Wanted: the right wall of the cover over a router head's motor, belt and screw. Datum: front upper corner, outside face; x rearward, y down.
- The head's base carries it by M5 threads at x 65, y 155, 355 and 795.
- A bellows blocks everything behind x 87 from y 546 down.
- A slide plate 200 wide travels through the open front, its middle 111.5 inboard of the outside face.
- A removable lid follows the upper edge: level to x 255, then sloping to x 405, y 155, then vertical to y 415.
- A front band and two cross ties, 220 long, stand between this wall and its opposite.
- An M32 conduit gland sits at (127, 383), and a grommet for a 35 mm hole in 1.5 mm sheet at (171, 394.5).
- Motor heat must escape; spray comes from below and in front.
- 120 a year.

The grommet asks for 1.5 mm sheet, and DC01 of that gauge bends and welds well. A turret punch cuts the outline and presses the louvres in one clamping, then one edge is bent.

The wall is deep only above y 415, where the motor is. Below that it narrows to a strip that ends at x 86, reaches the lowest screw and stays 1 mm clear of the bellows.

The front edge is folded inward over the upper 575. It stiffens the long free edge and narrows the opening. The rim ends 9.5 in from the outside face, which leaves 2 mm beside the slide plate.

Fifteen louvres in one column vent the motor, opening downward so that running water passes over them. The M5 screws go through 6.5 holes, so 0.75 of play all round absorbs the error of a welded cover. The gland's hole is 32.5.

The part in CadQuery (millimetres):

```python
"""Right cover side."""

import cadquery as cq

SHEET, BEND_R = 1.5, 1.5  # all covers
LOUVRE = (70, 10, 4)
X_BELLOWS_Z = (933, 1299)
COVER_Y, COVER_D, COVER_TOP, COVER_BOTTOM, COVER_RIM = 440, 405, 1845, 1430, 9.5
COVER_SLOPE = (255, 155)
COVER_RIM_Z = 1270
COVER_STRIP = (22, 86)
COVER_LOUVRES = ((210,), 1477, 17, 15)
COVER_SCREW_Y, COVER_SCREWS = 505, (1050, 1490, 1690)
GLAND_M = 32
GLAND_AT = (567, 1462)
HOSE_AT = (611, 1450.5)
HOSE_GROMMET = (28, 35, 42)


def louvre_hood():
    length, width, high = LOUVRE
    section = (
        cq.Workplane("YZ")
        .polyline([(-width / 2, -SHEET), (width / 2, -SHEET), (width / 2, 0), (-width / 2, high)])
        .close()
        .extrude(length, both=True)
    )
    return (
        cq.Workplane("XZ")
        .polyline([(-length / 2, -SHEET), (length / 2, -SHEET), (length / 2, 0), (length / 2 - high, high), (high - length / 2, high), (-length / 2, 0)])
        .close()
        .extrude(width / 2, both=True)
        .intersect(section)
    )


def louvre_places(columns, lowest, pitch, count):
    return [(x, lowest + k * pitch) for x in columns for k in range(count)]


def louvres(sheet, places):
    """Pressed out of a sheet whose face lies on z = 0; they open toward -y."""
    hood = louvre_hood().val()
    hoods = cq.Workplane("XY").pushPoints(places).eachpoint(lambda loc: hood.moved(loc))
    return sheet.union(hoods).cut(hoods.translate((0, 0, -SHEET)))


def cover_side_blank():
    """x runs rearward from the cover's front; y points up from its top, so the brief's y values are negative here; the outside lies on z = 0."""
    down = lambda z: z - COVER_TOP
    zone, (near, far), foot = SHEET + BEND_R, COVER_STRIP, down(X_BELLOWS_Z[0])
    rim = (
        cq.Workplane("XZ")
        .moveTo(near, 0)
        .lineTo(zone, 0)
        .tangentArcPoint((-zone, -zone))
        .lineTo(0, -COVER_RIM)
        .lineTo(SHEET, -COVER_RIM)
        .lineTo(SHEET, -zone)
        .tangentArcPoint((BEND_R, BEND_R))
        .lineTo(near, -SHEET)
        .close()
        .extrude(COVER_TOP - COVER_RIM_Z)
    )
    return (
        cq.Workplane("XY")
        .polyline([(zone, 0), (zone, down(COVER_RIM_Z)), (near, down(COVER_RIM_Z)), (near, foot), (far, foot), (far, down(COVER_BOTTOM)), (COVER_D, down(COVER_BOTTOM)),
                   (COVER_D, -COVER_SLOPE[1]), (COVER_SLOPE[0], 0)])
        .close()
        .extrude(-SHEET)
        .union(rim)
        .pushPoints([(COVER_SCREW_Y - COVER_Y, down(z)) for z in COVER_SCREWS])
        .circle(6.5 / 2)
        .cutBlind(-SHEET)
    )


def cover_louvres():
    return [(x, z - COVER_TOP) for x, z in louvre_places(*COVER_LOUVRES)]


def right_cover_blank():
    side = cover_side_blank()
    for (y, z), d in ((GLAND_AT, GLAND_M + 0.5), (HOSE_AT, HOSE_GROMMET[1])):
        side = side.pushPoints([(y - COVER_Y, z - COVER_TOP)]).circle(d / 2).cutBlind(-SHEET)
    return side


result = louvres(right_cover_blank(), cover_louvres())
```
